This part frames the top of a welded bath and hangs it in a cabinet. Measure from the centre of the bath opening.

1. The tank wall below is 1.5 mm thick and 260 × 330 mm inside, with 4 mm corner radii. It is welded on and must run flush into the opening.
2. The cabinet is 340 × 430 mm outside, with 20 mm corner radii. Spilled liquid must drip clear of it.
3. A ledge inside the cabinet supports the part through a soft seal and rigid spacers. Clamping points are at x = ±161 mm with y = −150, 0 and 150 mm, and at y = ±206 mm with x = −140, 0 and 140 mm.
4. Tank and liquid hang from it with 180 N. Someone may also lean on the inner edge with 250 N.
5. Water and mild alkaline cleaner at 80 °C wet it, and bare hands touch it.

Yearly need: 300.

The worst load is a lean at the middle of the front or back edge, 41 mm inside the clamping line. If 100 mm of rim carries it, a 3 mm plate sees 250 × 41 / (100 × 3² / 6) = 68 MPa. The hanging tank adds about 4 MPa. That is well below the yield of 304 stainless, which also suits the liquid and the weld.

The rim is one flat laser-cut ring, so its top has no seam. It measures 350 × 440 mm and overhangs the cabinet by 5 mm on every side, so drips fall clear of the wall. The opening is 260 × 330 mm with 4 mm corners, flush with the tank's inside.

There are no holes. Studs welded underneath do the clamping, so nothing can leak through. Edges within reach of a hand are broken by 0.3 mm. The lower edge of the opening stays square for the tank seam.

Bare steel burns skin in about a second from some 65 °C, and the liquid can bring the rim close to 80 °C, about 15 °C above that. A plain rim would give no warning of it. So a hot-surface sign (IEC 60417-5041) 25 mm high is laser-marked in the middle of the 55 mm wide top at the front, with 15 mm of plain steel before and behind it. The laser only darkens the steel, so no groove holds liquid. The sign is marked after the tank's welds are cleaned, because pickling would bleach it. It warns but doesn't cool: bare hands must stay off the rim while the bath is hot.

CAD program (OpenSCAD, mm):

```openscad
// Rim.
// A hot-surface sign 25 high is laser-marked on top, in the middle of the front (-y); it has no depth.

$fn = 96;

WIDTH = 340;
DEPTH = 430;
RIM_OVER = 5;
RIM_T = 3;
RIM_R = 20;
EDGE_BREAK = 0.3;  // cut edges that a hand meets are deburred at the bench
TANK_W = 260;
TANK_L = 330;
TANK_R = 4;
eps = 0.01;

// Hull of the children placed at the corner centres of a rounded rectangle
module rounded_hull(w, l, r) {
    hull()
        for (x = [-1, 1], y = [-1, 1])
            translate([x * (w / 2 - r), y * (l / 2 - r), 0])
                children();
}

module rim_plate() {
    rounded_hull(WIDTH + 2 * RIM_OVER, DEPTH + 2 * RIM_OVER, RIM_R) {
        cylinder(h = RIM_T, r = RIM_R - EDGE_BREAK);
        translate([0, 0, EDGE_BREAK])
            cylinder(h = RIM_T - 2 * EDGE_BREAK, r = RIM_R);
    }
}

module tank_opening() {
    rounded_hull(TANK_W, TANK_L, TANK_R)
        translate([0, 0, -eps])
            cylinder(h = RIM_T + 2 * eps, r = TANK_R);

    // the edge at the tank's seam stays square
    rounded_hull(TANK_W, TANK_L, TANK_R)
        translate([0, 0, RIM_T - EDGE_BREAK])
            cylinder(h = EDGE_BREAK + eps, r1 = TANK_R, r2 = TANK_R + EDGE_BREAK + eps);
}

difference() {
    rim_plate();
    tank_opening();
}
```
